Along each side of a robot track's moving deck, a gap to the fixed bed below leaves the guide blocks open to swarf and fingers; it needs closing over the 2,020 mm between two bellows, with 240 pieces a year. Measured down from the deck's top, the deck's edge is 35 mm thick on one side and 29 mm on the other and has five M5 threads at 13 mm, 485 mm apart about the middle, while the fixed bed's top is at 94 mm and lies 35 mm further in. The bed's side drops 20 mm from there to a ledge, and the guide blocks, 27 mm in from the deck's edge, reach down to 89.5 mm. The deck moves at 1.5 m/s, and people brush against its sides when it stands.

A strip of sheet on the deck's edge is strong enough, as nothing but a knock loads it. It is 2,020 mm long, so it fills the distance between the bellows, and 93 mm high. The top edge stays 4 mm below the deck and does not stand proud of it. A flat strip that ended just above the bed's top would keep falling swarf out, but a finger could still reach up behind it from below, through a gap 35 mm wide, to guide blocks that move at 1.5 m/s. So the strip goes down to 97 mm below the deck's top and ends there in a flange folded inward, to 31 mm from the deck's edge. That leaves 4 mm beside the bed, too narrow for a finger, and 5.5 mm under the guide blocks. As the flange reaches 4 mm in under the blocks, the strip comes off before the deck is lifted from them.

The thickness is 2 mm. With screws 485 mm apart along the upper edge, the strip lies flat against the deck for at least 25 mm of its height.

It is laser-cut from DC01 with five 5.5 mm holes and corners rounded to 3 mm, then folded to an inner radius of 2 mm. The long edges are broken from both sides before painting, because people touch them. The holes lie evenly about the middle, so the same piece fits either side of the track, with the flange too.

CAD program (CadQuery, mm):

```python
"""Side skirt. Closes the gap between the carriage's edge and the beam, from bellows to bellows; y = 0 is the line of its screws."""

import cadquery as cq

CLEAR = {5: 5.5, 6: 6.6, 8: 9, 10: 11, 12: 13.5, 16: 18}
BEAM_H = 200
BEAM_Z = 80
BEAM_TOP = BEAM_Z + BEAM_H
BLOCK_H = 70
PAD_SEAT = 15
RAIL_Z = BEAM_TOP + PAD_SEAT
CAR_FRONT = 1160
CAR_REAR = -1000
CAR_T = 35
CAR_NOTCH = 70
CAR_SEAT = 6
CAR_Z = RAIL_Z + BLOCK_H - CAR_SEAT
DECK = CAR_Z + CAR_T
SKIRT_T, SKIRT_TOP, SKIRT_HOLE_Z, SKIRT_HOLE_X = 2, DECK - 4, DECK - 13, [485 * k for k in range(-2, 3)]
SKIRT_LOW, SKIRT_FLANGE = DECK - 97, 31  # the flange keeps fingers out: it ends 4 mm from the bed's side and passes 5.5 mm under the guide blocks
NOTCH_FRONT, NOTCH_REAR = CAR_FRONT - CAR_NOTCH, CAR_REAR + CAR_NOTCH

SKIRT_L, TOP_Y, LOW_Y = NOTCH_FRONT - NOTCH_REAR, SKIRT_TOP - SKIRT_HOLE_Z, SKIRT_LOW - SKIRT_HOLE_Z

part = (
    cq.Workplane("YZ", origin=(-SKIRT_L / 2, 0, 0))
    .polyline([
        (TOP_Y, 0),
        (TOP_Y, SKIRT_T),
        (LOW_Y, SKIRT_T),
        (LOW_Y, -SKIRT_FLANGE),
        (LOW_Y + SKIRT_T, -SKIRT_FLANGE),
        (LOW_Y + SKIRT_T, 0),
    ])
    .close()
    .extrude(SKIRT_L)
)

# The bend, inside and outside
part = part.edges("|X").edges(">>Z[-2]").edges("<Y").fillet(SKIRT_T)
part = part.edges("|X").edges(">Z").edges("<Y").fillet(2 * SKIRT_T)

# The corners of the upper edge and of the flange
part = part.edges("|Z").edges(">Y").fillet(3)
part = part.edges("|Y").edges("<Z").fillet(3)

holes = (
    cq.Workplane("XY")
    .pushPoints([(x, 0) for x in SKIRT_HOLE_X])
    .circle(CLEAR[5] / 2)
    .extrude(SKIRT_T)
)

result = part.cut(holes)
```
